The rod joins the piston of an air gripper to its two jaw levers. Measure from the face where it meets the magnet holder, positive toward the jaws.
- Piston side: it passes through the holder (6 mm bore, 1.6 thick) into a socket 6 mm wide and 4 deep. An M3 screw from the piston enters it by 6.5 mm, and a 4.2 × 1 O-ring seals the socket.
- A bumper ring, 7.4 mm bore and 1 mm thick, must stay against the holder.
- It slides 4.6 mm in an 8 mm hole. A U-cup touches it between 3.3 and 10.1 mm. The cup's free lip is 7.6 mm, and the jaw end goes through it first.
- Two levers, 3.9 mm thick together, work on a sleeve, 4.97 mm in diameter and 4.2 mm long, which turns in the rod's slot on a 3 mm cross pin. The pin's axis is at 19 mm, and the levers reach 5.0 mm below it. The pin has a 2 mm stub, to be riveted.
- Loads: 141 N push, 106 N pull. 20,000 a year.

I turn the rod in 303 stainless, which cuts freely and doesn't rust under the seal, and grind the sealing length to 7.96 mm. That length runs to 12.1 mm, beyond the last place the U-cup touches.

From there a 15° cone drops to a 7.5 mm end, so the slot's sharp edges pass inside the 7.6 mm lip and the cone then opens it. The slot is 4.4 mm wide and 9 mm deep. Its floor lies 5.5 mm below the cross pin, 0.5 mm clear of the levers, and cheeks of 1.55 mm remain. One cheek is bored 3 mm for the pin to slip through; the other is bored 2 mm and countersunk for the stub's rivet head.

At the piston end a 7.4 mm neck, 1.15 mm long, traps the bumper, which slides on over the 5.97 mm spigot. The spigot is 5 mm long, so 3.4 mm enters the socket and the shoulder clamps before it bottoms. Its 4.4 mm groove squeezes the O-ring by 20 %.

The part in build123d (millimetres):

```python
"""Rod."""

from math import radians, tan
from build123d import *

M3 = (3, 0.5)
DRILL_POINT = 140
EDGE = 0.2  # broken edges and the mouths of tapped holes
LEAD_IN = 0.3
SEAL_LEAD_ANGLE = 30
ROD_HOLE_D = 8
DRIVE_HOLE_D = 3
DRIVE_PIN_L = 6.9
STUB_HOLE_D, STUB_HEAD = 2, 0.3
SOCKET_D = 6
BUMPER_BORE = 7.4
BUMPER_T = 1
ROD_D, ROD_L, ROD_PIN_Z = ROD_HOLE_D - 0.04, 22.5, 19
ROD_SLOT_W = 4.4
ROD_SLOT_DEPTH = 9
ROD_END_D, ROD_END_L = 7.5, ROD_SLOT_DEPTH + 0.5  # slot and pin pass inside the rod seal's lip
ROD_LEAD_ANGLE = 15  # the cone under the slot that opens the lip
STUB_SINK = STUB_HEAD + (ROD_END_D - DRIVE_PIN_L) / 2
ROD_NECK_D, ROD_NECK_L = BUMPER_BORE, BUMPER_T + 0.15  # shuts the bumper in against the magnet holder
SPIGOT_D, SPIGOT_L = SOCKET_D - 0.03, 5
SPIGOT_GROOVE_D, SPIGOT_GROOVE_Z, SPIGOT_GROOVE_W = 4.4, -4.1, 1.3
ROD_THREAD, ROD_DRILL = 7.5, 9
HANGING = (Align.CENTER, Align.CENTER, Align.MAX)


def half_section(points):
    """The half section of a round piece, from (radius, z) corners."""
    with BuildSketch(Plane.XZ) as section:
        Polygon(*points, align=None)
    return section.sketch


def point_length(d, angle=DRILL_POINT):
    """Length of a drill's cone."""
    return d / 2 / tan(radians(angle / 2))


def lead_length(large, small, angle=SEAL_LEAD_ANGLE):
    """Length of a lead-in cone between two diameters."""
    return point_length(large - small, 2 * angle)


def tap_drill(thread):
    return thread[0] - thread[1]


def drilled(d, depth, mouth=0.0, angle=DRILL_POINT):
    """The room of a drilled hole that runs down from z = 0."""
    rim = [(d / 2 + mouth, 0), (d / 2, -mouth)] if mouth else [(d / 2, 0)]
    with BuildPart() as hole:
        revolve(half_section([(0, 0), *rim, (d / 2, -depth), (0, -depth - point_length(d, angle))]), Axis.Z)
    return hole.part


def tapped(thread, length, depth, mouth=EDGE, angle=DRILL_POINT):
    """The room of a tapped hole with its core hole."""
    with BuildPart() as hole:
        add(drilled(thread[0], length, mouth, angle=180))
        add(drilled(tap_drill(thread), depth, angle=angle))
    return hole.part


def rims(part, d, *heights):
    """The round edges of diameter d about Z at these heights."""
    return [edge for edge in part.edges().filter_by(GeomType.CIRCLE)
            if abs(2 * edge.radius - d) < 1e-4 and any((edge.arc_center - Vector(0, 0, z)).length < 1e-4 for z in heights)]


def ring(outer, bore, length):
    with BuildPart() as piece:
        with BuildSketch():
            Circle(outer / 2)
            Circle(bore / 2, mode=Mode.SUBTRACT)
        extrude(amount=length)
    return piece.part


end = ROD_L - ROD_END_L
with BuildPart() as rod:
    revolve(half_section([(0, 0), (ROD_D / 2, 0), (ROD_D / 2, end - lead_length(ROD_D, ROD_END_D, ROD_LEAD_ANGLE)),
                          (ROD_END_D / 2, end), (ROD_END_D / 2, ROD_L), (0, ROD_L)]), Axis.Z)
    Cylinder(SPIGOT_D / 2, SPIGOT_L, align=HANGING)
    chamfer(rims(rod, ROD_END_D, ROD_L) + rims(rod, SPIGOT_D, -SPIGOT_L), LEAD_IN)
    add(ring(ROD_HOLE_D, ROD_NECK_D, ROD_NECK_L), mode=Mode.SUBTRACT)
    with Locations((0, 0, SPIGOT_GROOVE_Z)):
        add(ring(ROD_D, SPIGOT_GROOVE_D, SPIGOT_GROOVE_W), mode=Mode.SUBTRACT)
    with Locations(Plane((0, 0, -SPIGOT_L), z_dir=(0, 0, -1))):
        add(tapped(M3, ROD_THREAD, ROD_DRILL), mode=Mode.SUBTRACT)
    with Locations((0, 0, ROD_L)):
        Box(ROD_HOLE_D, ROD_SLOT_W, ROD_SLOT_DEPTH, align=HANGING, mode=Mode.SUBTRACT)

    # The drive pin's holes: a slip fit in front; behind, the stub's hole with its lead-in and the rivet's countersink
    with Locations(Plane((0, -ROD_END_D / 2, ROD_PIN_Z), z_dir=(0, -1, 0))):
        add(drilled(DRIVE_HOLE_D, ROD_END_D / 2, LEAD_IN), mode=Mode.SUBTRACT)
        add(drilled(STUB_HOLE_D + 2 * EDGE, (ROD_END_D + ROD_SLOT_W) / 2, angle=118), mode=Mode.SUBTRACT)
    with Locations(Plane((0, ROD_END_D / 2, ROD_PIN_Z), z_dir=(0, 1, 0))):
        add(drilled(STUB_HOLE_D, ROD_END_D / 2, STUB_SINK), mode=Mode.SUBTRACT)

result = rod.part
```
